We need a holder that hangs a submerged thruster motor under a flat 4 mm plate. Take the plate's underside as datum. The motor's axis is level and lies 82 mm below it; flat ground is 144 mm below it. The motor body is a plain cylinder, 58 mm in diameter, with about 70 mm of straight length, and must slide out for replacement.

Two M4 screws come down through the plate, 40 mm apart on a line square to the motor's axis, centred over it. A 90 mm propeller runs about 60 mm behind the holder, so don't block its water more than you must.

Thrust is up to 30 N along the axis, both ways, with 0.2 N m of torque. Expect sun, fresh water and knocks from the side. Make 80 a year.

At 80 a year a mould doesn't pay, so the clamp is printed in ASA, which stands sun and water. It prints lying flat, so the layers run round the motor and the pinch force doesn't pull them apart.

A 12 mm thick ring, 26 mm long, holds the motor. It is split by a 3 mm slit below, where two ears take an M5 pinch screw. The ears end 137 mm under the plate, 7 mm above the ground.

The neck is a window 60 mm wide between two 6 mm legs, so water reaches the propeller. At 30 N the legs bend at 30 × 45 / 1,352 mm³ = 1 MPa. Above the window a 20 mm bar gives the two M4 heat-set inserts their depth; their holes go 10 mm deep. The head is 80 mm wide to seat steadily on the plate. Each face also has a shallow ring groove.

The part in build123d (millimetres):

```python
"""Motor clamp. The origin lies on the motor's axis, midway along the clamp; z runs along that axis and y points up, with the plate's underside at y = 82."""

from build123d import *

M5_HOLE = 5.5
M4_INSERT = 5
INSERT_L = 8
MOTOR_DROP = 82
MOTOR_D = 58
CLAMP_SEAM_R, CLAMP_SEAM = 35, (1.2, 0.54)  # a groove round the motor in each face: width and depth
CLAMP_T, CLAMP_OD, CLAMP_W, CLAMP_WAIST, CLAMP_SCREW_X = 26, 82, 80, 72, 20
CLAMP_HEAD_H, CLAMP_TAPER_H = 27, 10  # the block under the plate, and its slope to the waist
CLAMP_LEG, CLAMP_BAR, CLAMP_WINDOW_R = 6, 20, 3  # water passes through the neck, between two legs and under the bar that holds the inserts
CLAMP_SLIT, EAR_W, EAR_Y, EAR_END = 3, 26, -47, -55  # pinch ears under the motor


def clamp_window():
    with BuildSketch() as window:
        Rectangle(CLAMP_WAIST - 2 * CLAMP_LEG, MOTOR_DROP - CLAMP_BAR, align=(Align.CENTER, Align.MIN))
        Circle(CLAMP_OD / 2, mode=Mode.SUBTRACT)
        fillet(window.vertices(), CLAMP_WINDOW_R)
    return window.sketch


window, shoulder = clamp_window(), MOTOR_DROP - CLAMP_HEAD_H
waist = shoulder - CLAMP_TAPER_H
with BuildPart() as clamp:
    with BuildSketch():
        Circle(CLAMP_OD / 2)
        Polygon((CLAMP_WAIST / 2, 0), (CLAMP_WAIST / 2, waist), (CLAMP_W / 2, shoulder), (CLAMP_W / 2, MOTOR_DROP),
                (-CLAMP_W / 2, MOTOR_DROP), (-CLAMP_W / 2, shoulder), (-CLAMP_WAIST / 2, waist), (-CLAMP_WAIST / 2, 0), align=None)
        with Locations((0, EAR_END / 2)):
            RectangleRounded(EAR_W, -EAR_END, 2)
            Rectangle(CLAMP_SLIT, -EAR_END, mode=Mode.SUBTRACT)
        Circle(MOTOR_D / 2, mode=Mode.SUBTRACT)
        add(window, mode=Mode.SUBTRACT)
    extrude(amount=CLAMP_T / 2, both=True)
    with BuildSketch(Plane.XY.offset(CLAMP_T / 2), Plane.XY.offset(-CLAMP_T / 2)):
        Circle(CLAMP_SEAM_R + CLAMP_SEAM[0] / 2)
        Circle(CLAMP_SEAM_R - CLAMP_SEAM[0] / 2, mode=Mode.SUBTRACT)
    extrude(amount=CLAMP_SEAM[1], both=True, mode=Mode.SUBTRACT)
    with Locations(Plane.YZ * Pos(EAR_Y, 0)):
        Hole(M5_HOLE / 2)
    with Locations(*[Pos(s * CLAMP_SCREW_X, MOTOR_DROP, 0) * Rot(-90, 0, 0) for s in (-1, 1)]):
        Hole(M4_INSERT / 2, INSERT_L + 2)

result = clamp.part
```
